- Carries a valve's permanent rating marking, readable from below; at least 15 × 20 mm of flat area.
- Datum: axis of the fixing rivet, on the front face of the valve's upright plate.
- Plate: 6 mm thick, its lower edge 8 mm below the datum.
- Rivet: 6.4 mm blind rivet, 13 mm head, for a total grip of 6 to 9 mm.
- A 50 mm round collar projects forward of the plate. Its axis is 23 mm above the datum and 23 mm to one side. A 1 mm fillet runs round its root, on the plate's front face.
- Behind the plate, a 47.5 mm barrel continues on the same axis.
- Nothing may hang more than 17 mm below the datum.
- Outdoors, wet, wiped with solvents.
- 20,000 a year.

The plate's front has no room for the marking beside the collar, so the tag is fixed there and bent back under the plate. The label then lies flat below the barrel and faces down.

It is 304 sheet, 1.2 mm thick, stamped, bent and tumbled. With the plate that makes 7.2 mm, inside the rivet's grip. The round ear is 13 mm across, the size of the rivet's head, and clears the collar by 1 mm. At the plate, the fillet round the collar's root takes up all but 0.03 mm of that. An ear that sits 0.3 mm closer rides up the fillet by less than 0.05 mm, too little to matter. Its hole is 6.6 mm.

The underside is 11 mm below the rivet, so the sheet passes the plate's lower edge with 1.8 mm to spare. The bend has an inside radius of one thickness and starts about 5 mm from the hole, which therefore stays round.

A 13 mm wide strip passes under the plate. Behind it the label widens to 24 mm, towards the valve's middle, and is 17 mm long. Its free corners are rounded. Lettering must still be added.

The model, in OpenSCAD:

```openscad
// Tag. Origin: the rivet's axis on the plate's front face.

$fn = 96;

PLATE_T = 6;
TAG_T = 1.2;
TAG_EAR = 13;
TAG_DROP = 11;
TAG_L = 23;
TAG_R = 1.2;
TAG_W = 24;
TAG_HOLE = 6.6;

eps = 0.01;

function arc(centre, radius, from, to, steps = $fn / 4) = [
    for (i = [0 : steps])
        let (a = from + (to - from) * i / steps)
            centre + radius * [cos(a), sin(a)]
];

// Strip bent along the (x, z) points of its middle plane, with that inside radius.
module bent_strip(middle, radius, thickness, width) {
    start = middle[0];
    corner = middle[1];
    end = middle[2];
    r = radius + thickness / 2;
    centre = corner + [r, r];

    rotate([90, 0, 0])
        linear_extrude(width, center = true)
            polygon(concat(
                [start - [thickness / 2, 0]],
                arc(centre, radius + thickness, 180, 270),
                [end - [0, thickness / 2], end + [0, thickness / 2]],
                arc(centre, radius, 270, 180),
                [start + [thickness / 2, 0]]
            ));
}

// The wide part of the tag, which reaches under the barrel.
module tag_label() {
    length = TAG_L - PLATE_T;

    translate([PLATE_T, -TAG_EAR / 2, -TAG_DROP])
        linear_extrude(TAG_T)
            hull() {
                square(TAG_R);
                for (p = [
                    [length - TAG_R, TAG_R],
                    [length - TAG_R, TAG_W - TAG_R],
                    [TAG_R, TAG_W - TAG_R]
                ])
                    translate(p) circle(TAG_R);
            }
}

floor = TAG_T / 2 - TAG_DROP;

module tag() {
    difference() {
        union() {
            rotate([0, -90, 0])
                cylinder(h = TAG_T, d = TAG_EAR);
            // The strip runs on into the label by eps.
            bent_strip(
                [[-TAG_T / 2, 0], [-TAG_T / 2, floor], [PLATE_T + eps, floor]],
                TAG_R, TAG_T, TAG_EAR
            );
            tag_label();
        }
        translate([eps, 0, 0])
            rotate([0, -90, 0])
                cylinder(h = TAG_T + 2 * eps, d = TAG_HOLE);
    }
}

tag();
```
